In a powered ankle, this part pulls the heel up at every step, and it also serves as the force sensor.

- It joins two pins, 44 mm apart, through a spherical plain bearing at each end. The bearing's outer race is 16 mm in diameter and 5 mm wide.
- Load: 1.6 kN along its length, repeated at each step.
- A strain gauge, 8 mm long and 7 mm wide, is bonded to each flat face, centred 18 mm from the heel pin. It needs an even strain of at least 300 microstrain at full load.
- At the heel, the end lies in a slot 12 mm wide and tilts 13.5° either way in it.
- Bolts and dowels pass as close as 13 mm to the pins' axes.
- Each race must stay put without a retaining ring.
- Ten a year.

Sensor and tension member want opposite things, so I size the waist for strain and the eyes for strength. The material is 7075-T6, milled, with both bores cut at one setting.

The waist is 11.5 × 5 mm: 1,600 / 57.5 = 28 MPa, or about 390 microstrain. It stays parallel for 16 mm, which covers the gauge.

The eyes can't grow past 13 mm, so I take a radius of 12 mm, which leaves 4 mm round the bore. To keep the stress down there, each eye is 7 mm thick beside the race. At that thickness throughout, its crown would reach 12 sin 13.5° + 3.5 cos 13.5° = 6.2 mm when tilted, and hit the slot's wall at 6 mm. So it tapers to 5 mm at the crown, which reaches 5.2 mm.

Each race is pressed in by only 0.015 mm, to limit hoop stress, and sits on a 1 mm shoulder. With the bore at 16 N6 and a race up to 0.008 mm under size, the press can fall to 0.001 mm, which won't keep the race from creeping off its shoulder. So it goes in with retaining compound.

CAD program (CadQuery, mm):

```python
"""Link."""

import math
import cadquery as cq

LEAD_IN = 0.3
RACE_PRESS = 0.015
LINK_LENGTH = 44
RACE_D = 16
EYE_R, LINK_WIDTH, LINK_T = 12, 11.5, 5
EYE_T, EYE_FLAT, RACE_SHOULDER_D = 7, 6, 14  # each eye is thick beside its race, and tapers toward both ends to leave room for roll


def polar(radius, angle, about):
    return (about[0] + radius * math.cos(math.radians(angle)), about[1] + radius * math.sin(math.radians(angle)))


def heading(a, b):
    return math.degrees(math.atan2(b[1] - a[1], b[0] - a[0]))


def wraps(circles):
    """For a taut band, anticlockwise round circles: the normal at which it meets each, and the angle that it wraps."""
    leaves = [heading(a, b) - math.degrees(math.acos((a[2] - b[2]) / math.dist(a[:2], b[:2]))) for a, b in zip(circles, circles[1:] + circles[:1])]
    return [(on, (off - on) % 360 if c[2] > 0 else -((on - off) % 360)) for c, on, off in zip(circles, leaves[-1:] + leaves, leaves)]


def band(circles):
    """The outline of such a band: arcs and their tangents."""
    arcs = [[polar(c[2], on + wrap * k / 2, c) for k in range(3)] for c, (on, wrap) in zip(circles, wraps(circles))]
    outline = cq.Workplane("XY").moveTo(*arcs[-1][2])
    for start, middle, end in arcs:
        outline = outline.lineTo(*start).threePointArc(middle, end)
    return outline.close()


hollow = 6
waist, neck = LINK_WIDTH / 2 + hollow, 13.8
swell = [(EYE_FLAT - 2 * EYE_R, LINK_T - EYE_T / 2), (-EYE_FLAT, EYE_T / 2), (EYE_FLAT, EYE_T / 2), (EYE_R, LINK_T / 2)]
face = swell + [(LINK_LENGTH - x, z) for x, z in reversed(swell)]
side = [(x, -z) for x, z in face] + face[::-1]

profile = (
    cq.Sketch()
    .polygon(side + side[:1])
    .vertices(cq.selectors.BoxSelector((EYE_R - 1, -EYE_T, -1), (LINK_LENGTH - EYE_R + 1, EYE_T, 1)))
    .fillet(hollow)
)
thickness = cq.Workplane("XZ").placeSketch(profile).extrude(2 * EYE_R, both=True)

# race bore with its lead-in, above the shoulder
race_r = (RACE_D - RACE_PRESS) / 2
race = (
    cq.Workplane("XZ")
    .polyline([
        (0, -EYE_T / 2),
        (RACE_SHOULDER_D / 2, -EYE_T / 2),
        (RACE_SHOULDER_D / 2, -LINK_T / 2),
        (race_r, -LINK_T / 2),
        (race_r, EYE_T / 2 - LEAD_IN),
        (race_r + LEAD_IN, EYE_T / 2),
        (0, EYE_T / 2),
    ])
    .close()
    .revolve(360, (0, 0), (0, 1))
)

link = (
    band([(0, 0, EYE_R), (neck, -waist, -hollow), (LINK_LENGTH - neck, -waist, -hollow), (LINK_LENGTH, 0, EYE_R), (LINK_LENGTH - neck, waist, -hollow),
          (neck, waist, -hollow)])
    .extrude(EYE_T / 2, both=True)
    .intersect(thickness)
    .cut(race)
    .cut(race.translate((LINK_LENGTH, 0, 0)))
)

result = link
```
